This tray carries one 12 kg battery, 260 mm long, 168 mm wide and 211 mm high, inside the body of a field rover that jolts over clods at up to 3 g. It rests at its two ends on the ledges of a steel frame, which leave 447 mm open between them and end at upright faces 490 mm apart; a thin floor sheet lies 4 mm below the ledges' upper faces and must not be touched. Foam 6 mm thick when squeezed surrounds the battery's foot and has to be held in at the long sides, and the battery is lifted in sideways over the edge with 30 mm of lift. Six are needed a year.

The tray is a short bridge, and its sag matters more than its strength. Under 3 g the battery weighs 353 N. A flat 3 mm steel plate, 186 mm wide, would sag about 6 mm over the 447 mm gap and strike the floor.

Folding both long edges up to 20 mm raises the section's stiffness from about 435 to 11,600 mm⁴. The sag falls to about 0.2 mm, and the stress at the lips' upper edges is about 41 MPa.

The same lips hold the foam. They stand 180 mm apart inside, which leaves 6 mm on each side of the battery, and they are low enough for the 30 mm lift. At 480 mm long the tray drops between the upright faces with 4 to 5 mm to spare at each end and bears on about 17 mm of each ledge.

The material is 3.04 mm S235, laser-cut, bent twice and welded to the frame.

CAD program (build123d, mm):

```python
"""Battery pan."""

import math
from build123d import *

PAN_T = 3.04
PAN_L = 480
PAN_W = 186
PAN_LIP = 20


def bent_section(points, t, plane):
    """The section of a sheet of thickness t whose middle runs through the points, bent to an inside radius of t."""
    corners = [Vector(p) for p in points]
    lefts = [(b - a).normalized().rotate(Axis.Z, 90) for a, b in zip(corners, corners[1:])]
    shifts = [lefts[0], *(a + b for a, b in zip(lefts, lefts[1:])), lefts[-1]]
    with BuildSketch(plane, mode=Mode.PRIVATE) as sketch:
        with BuildLine():
            Polyline(*[p + s * t / 2 for p, s in zip(corners, shifts)], *[p - s * t / 2 for p, s in zip(corners, shifts)][::-1], close=True)
        make_face()
        for p, s, a, b in zip(corners[1:], shifts[1:], lefts, lefts[1:]):
            inward = s * math.copysign(t / 2, a.cross(b).Z)
            fillet(sketch.vertices().sort_by_distance(p - inward)[0], 2 * t)
            fillet(sketch.vertices().sort_by_distance(p + inward)[0], t)
    return sketch.sketch


side = (PAN_W - PAN_T) / 2
with BuildPart() as pan:
    extrude(bent_section([(-side, PAN_LIP), (-side, PAN_T / 2), (side, PAN_T / 2), (side, PAN_LIP)], PAN_T, Plane.YZ), PAN_L / 2, both=True)

result = pan.part
```
